Sixty cabinets a year for a hydraulic cart need a roof that keeps water out and carries only its own weight. Datum is the cart's front face, centre line and roof top. A sloping console ends at y 617; the end panel's outer face is at y 1,748 and the side panels' at x ±738. Rails lie 2 mm down, along both sides and across at y 630 and 1,180. M6 screws enter the side rails at y 827 and 1,587, 22 mm down. Filters must stay open to the sky behind y 1,370, in a bay whose side walls have inner faces at x -326 and 116 and whose front wall ends 6 mm down. A valve block reaches into that bay from x 95, between y 1,635 and 1,745, with its top 10 mm down. The brake folds up to 1,250 mm.

With rails on both sides and a cross rail in the middle, 2 mm S235 sheet will do. The sides and rear fold down 40 mm outside the panels, so water runs off past the joints, and the side lips take the screws. The longest fold is 1,128 mm, within the brake.

Each lip stands 1 mm clear of its neighbour, because lips that touch leave no room for powder coat or a welded frame. The side lips are therefore 1,478 mm apart inside, where the width over the side panels is 1,476 mm.

A notch 436 mm wide leaves the filters open. Its left and right edges also fold down, 1 mm inside the bay's walls. The right lip stops at y 1,632, because a 40 mm lip would strike the valve block, whose top is only 10 mm down. The notch's front edge has no lip: the bay's front wall stands just under it, with a gap of 4 mm.

The sheet alone doesn't keep all water out. Rain can enter through that gap, through the 8 mm above the valve block, through the reliefs and through the butt joint with the console. Before the roof is fitted, closed-cell sponge 6 mm thick and 15 mm wide is therefore glued under the notch's front edge. It is 450 mm long, 7 mm more than the notch at each end, and the bay's front wall squeezes it to 4 mm. Two layers of it go under the right edge from y 1,632 to 1,745, where the valve block squeezes them from 12 mm to 8 mm. They stop short of the end panel, which would leave them only 2 mm. Once the roof is on, the reliefs and the console joint are filled with sealant.

Reliefs of 5.5 mm at the ends of the folds keep the corners from tearing. The roof is one laser-cut blank, folded and powder coated, without welds.

CAD program (CadQuery, mm):

```python
"""Roof."""

import math

import cadquery as cq

Z = cq.Vector(0, 0, 1)
CLEAR = {5: 5.8, 6: 7.5, 8: 10, 12: 13.5, 16: 17.5}  # the small sizes leave room for a welded frame and its coat
T = 2
HALF = 740
LENGTH = 1750
DECK = 1092
ROOF = 1355
SLOPE_FOOT = 352
SLOPE_HEAD = SLOPE_FOOT + ROOF - DECK
ROOF_LIP = 40
RELIEF = 5.5
PLAY = 1  # between each lip and its neighbour, for powder coat and a welded frame
NOTCH_LEFT, NOTCH_RIGHT, NOTCH_FRONT = -324, 114, 1370
SIDE = HALF - 2 * T
ROOF_Z = ROOF - T - 20
ROOF_SCREWS = (827, 1587)
RETURN_Z = 1290
RETURN_AT, RETURN_BLOCK = cq.Vector(245, 1690, RETURN_Z), cq.Vector(300, 110, 110)
RETURN_FRONT = RETURN_AT.y - RETURN_BLOCK.y / 2


def flange(sheet, p, q, depth, t=T):
    """Folds the sheet's edge from p to q away from its face, with a relief at each end; the sheet lies to the left."""
    p, q = cq.Vector(p), cq.Vector(q)
    edge, run = cq.Plane(origin=p, xDir=Z.cross(q - p), normal=q - p), (q - p).Length
    for inner, start, length in (
        (2 * t + 1.5, -RELIEF, RELIEF),
        (2 * t + 1.5, run, RELIEF),
        (2 * t, 0, run),
    ):
        sheet = sheet.cut(
            cq.Workplane(edge)
            .workplane(offset=start)
            .moveTo(-3 * t, -t)
            .box(3 * t + inner, t, length, centered=False)
        )

    # the bend has inner radius t and outer radius 2 * t, about (2 * t, -2 * t)
    c, s = 2 * t, math.sqrt(0.5)
    lip = (
        cq.Workplane(edge)
        .moveTo(c + 1, 0)
        .lineTo(c, 0)
        .threePointArc((c - 2 * t * s, -c + 2 * t * s), (0, -c))
        .lineTo(0, -depth)
        .lineTo(t, -depth)
        .lineTo(t, -c)
        .threePointArc((c - t * s, -c + t * s), (c, -t))
        .lineTo(c + 1, -t)
        .close()
        .extrude(run)
    )
    return sheet.union(lip)


half, rear = HALF + PLAY, LENGTH + PLAY
front, left, right = SLOPE_HEAD + 2.2, NOTCH_LEFT + PLAY, NOTCH_RIGHT - PLAY
roof = (
    cq.Workplane("XY", origin=(-half, front, -T))
    .box(2 * half, rear - front, T, centered=False)
    .cut(
        cq.Workplane("XY", origin=(left, NOTCH_FRONT, -T))
        .box(right - left, rear - NOTCH_FRONT, T, centered=False)
    )
)
# sponge, glued on later, seals the notch where it has no lip: in front and over the valve block
roof = flange(roof, (half, front), (half, rear - RELIEF), ROOF_LIP)
roof = flange(roof, (-half, rear - RELIEF), (-half, front), ROOF_LIP)
roof = flange(roof, (half - RELIEF, rear), (right, rear), ROOF_LIP)
roof = flange(roof, (left - RELIEF, rear), (RELIEF - half, rear), ROOF_LIP)
# this lip ends in front of the end panel, so it doesn't move back with the rear edge
roof = flange(roof, (left, NOTCH_FRONT + RELIEF), (left, LENGTH - RELIEF), ROOF_LIP)
roof = flange(roof, (right, RETURN_FRONT - 3), (right, NOTCH_FRONT + RELIEF), ROOF_LIP)
for k in (-1, 1):
    roof = roof.cut(
        cq.Workplane("YZ", origin=(k * SIDE, 0, 0))
        .pushPoints([(y, ROOF_Z - ROOF) for y in ROOF_SCREWS])
        .circle(CLEAR[6] / 2)
        .extrude(k * (half - SIDE))
    )

result = roof
```
